If a robot's turning axis overruns, a lug on the turret strikes this piece, which must bring it to rest and may be spent in doing so. Heights are from the mouth of a slot in the iron base.

- Slot: 28 mm wide, 84 mm long, 58 mm deep. A round socket in the middle of its floor goes 50 mm deeper and is bored 0.5 mm over the piece.
- A 9 mm hole, 30 mm long, leads from the socket's floor to the open underside.
- The lug sweeps along the slot, its underside at +3 mm.
- Nothing may stand above +17 mm.
- Energy: 475 J within 28 mm of lug travel, either way.
- The lug may see 20 kN at most.
- 800 a year, plus spares.

Over 28 mm, 475 J asks for a mean force of 17 kN, and the lug allows 20 kN. A bar that bends plastically gives a nearly steady force, so I choose soft S355 and leave it unhardened.

The pin bends at the slot's floor. Once it leans, only the lug's lower edge pushes it, 61 mm above that floor. With a flow stress of about 460 MPa, a 25 mm bar gives 25³/6 × 460 / 61 = 19.6 kN. Over the 28 mm it bends by about 0.43 rad and takes 25³/6 × 460 × 0.43 = 515 J. At 24 mm it would take only 456 J, and at 26 mm the force would pass 20 kN. The flow stress must be checked by bending samples: below 425 MPa the pin takes too little energy, and above 465 MPa the force comes too near the lug's limit. S355 varies by more than that from batch to batch, so samples of every batch of bar must be bent, and a batch outside these limits refused.

The length is 50 + 58 + 15 = 123 mm, which leaves 12 mm of overlap with the lug. The pin is turned from bar with 1 mm chamfers and blackened. An M8 thread in its foot takes a screw from below, so a bent pin can be replaced.

The part in FreeCAD (millimetres):

```python
"""Stop pin. Its foot is at z = 0, on the socket's floor, 108 mm below the slot's mouth."""

import FreeCAD as App
import Part
from FreeCAD import Vector

PITCH = {3: 0.5, 4: 0.7, 5: 0.8, 6: 1, 8: 1.25, 10: 1.5, 12: 1.75, 16: 2, 20: 2.5}
STOP_PIN = (25, 123)


def hole_shape(d, depth, thread):
    """One hole: thread at its major diameter, and the drill's point."""
    core = round(d - PITCH[d] + 0.01, 1)
    return [
        Part.makeCylinder(d / 2, thread),
        Part.makeCylinder(core / 2, depth),
        Part.makeCone(core / 2, 0, 0.3 * core, Vector(0, 0, depth)),
    ]


pin = Part.makeCylinder(STOP_PIN[0] / 2, STOP_PIN[1])
pin = pin.makeChamfer(1, [e for e in pin.Edges if isinstance(e.Curve, Part.Circle)])
for shape in hole_shape(8, 20, 14):
    pin = pin.cut(shape)

result = pin
Part.show(result)
```
